Background: clamping jaws slide along a rail that lies across a router's bed. The rail comes in three lengths, and this is the one between the two ends. Positions count from its middle, heights from the bed.

- The jaws need a dovetail, 31 mm wide at the bed, 36 mm at the top and 6.5 mm high, without a step at the joints.
- Each jaw is locked by an M4 stud that presses on the rail's top, on its lengthwise middle line.
- Both end sections lap over this one from 71 to 83 mm either side of the middle. They fill the height from 3.25 mm up.
- Each lap is held by two M3 x 6 countersunk screws from above, at ±9 mm across the rail and 77 mm from the middle.
- The rail carries up to 430 N of tension.
- It lies flat on the bed, and nothing may stand out below.
- 40 a year, for a dry room.

The section is constant and lies flat, so I print it flat in PLA, with the layers along the pull. It is 166 mm long.

At each end the upper half is cut away over 12 mm, and the lower half carries the neighbour. The screws come from above, so their nuts must sit underneath without touching the bed. Each has a hexagonal pocket 2 mm deep, which takes a thin nut, up to 1.8 mm high, and leaves it at least 0.2 mm clear of the bed. The remaining 1.25 mm of plastic is clamped between nut and neighbour.

The lap at the nuts is the weakest section in plain tension. About 70 mm² remain there, so 430 N gives some 6 MPa. The offset of the half laps adds bending, which the bed beneath limits.

Two rows of six triangular windows run between the laps. The rib between the rows is 5.3 mm wide at its narrowest, and takes the jaws' studs.

The part in FreeCAD (millimetres):

```python
"""Middle strip. Its middle lies at x = 0, y = -15, and the bed at z = 0."""

import math

import FreeCAD as App
import Part
from FreeCAD import Vector

CLEAR_M3 = 3.4
NUTS = {3: (5.5, 2.4), 4: (7, 3.2), 5: (8, 4.7)}  # ISO 4032: across flats, height
THIN_NUT = 1.5  # as drawn; an ISO 4035 M3 nut is up to 1.8 high
NUT_PLAY = 0.2
STRIP_W = 36
STRIP_FOOT = 31
STRIP_T = 6.5
LAP_L = 12
LAP_YS = (-92, 62)
LAP_SCREW_X = 9
WINDOW_PITCH = 22
LAP_NUT_Z = 0.5
BOTH = (-1, 1)


def prism(corners, direction):
    """An outline of corners, extruded along a vector."""
    return Part.Face(Part.makePolygon(corners + corners[:1])).extrude(direction)


def hexagon(across_flats, height, at):
    r = across_flats / math.sqrt(3)
    angles = [math.radians(60 * i) for i in range(6)]
    corners = [at + Vector(r * math.cos(a), r * math.sin(a), 0) for a in angles]
    return prism(corners, Vector(0, 0, height))


def dovetail(y):
    """The rail's section."""
    foot, top = STRIP_FOOT / 2, STRIP_W / 2
    return [Vector(-foot, y, 0), Vector(foot, y, 0), Vector(top, y, STRIP_T), Vector(-top, y, STRIP_T)]


def window(x, y, s):
    """A triangle with sides 15, 11 and 11 about its centroid, its point towards the middle of the rail."""
    h = math.sqrt(11**2 - 7.5**2)
    corners = [
        Vector(x + s * h / 3, y - 7.5, 0),
        Vector(x + s * h / 3, y + 7.5, 0),
        Vector(x - s * 2 * h / 3, y, 0),
    ]
    return prism(corners, Vector(0, 0, STRIP_T))


def strip(start, end, laps):
    """A length of clamp rail with two rows of windows, and half laps in its lower half."""
    count = int((end - start - 2 * LAP_L - 8) // WINDOW_PITCH)
    rail = prism(dovetail(start), Vector(0, end - start, 0))
    top_edges = [
        e for e in rail.Edges
        if abs(e.CenterOfMass.z - STRIP_T) < 0.01 and abs(e.Length - (end - start)) < 0.01
    ]
    rail = rail.makeFillet(0.6, top_edges)

    first = (start + end) / 2 - (count - 1) * WINDOW_PITCH / 2
    rail = rail.cut([window(s * 8, first + i * WINDOW_PITCH, s) for s in BOTH for i in range(count)])

    for y in laps:
        rail = rail.cut(
            Part.makeBox(STRIP_W, LAP_L, STRIP_T / 2, Vector(-STRIP_W / 2, y - LAP_L / 2, STRIP_T / 2))
        )
        for s in BOTH:
            point = Vector(s * LAP_SCREW_X, y, 0)
            rail = rail.cut(Part.makeCylinder(CLEAR_M3 / 2, STRIP_T, point))
            rail = rail.cut(hexagon(NUTS[3][0] + NUT_PLAY, LAP_NUT_Z + THIN_NUT, point))
    return rail.removeSplitter()


result = strip(LAP_YS[0] - LAP_L / 2, LAP_YS[1] + LAP_L / 2, LAP_YS)
Part.show(result)
```
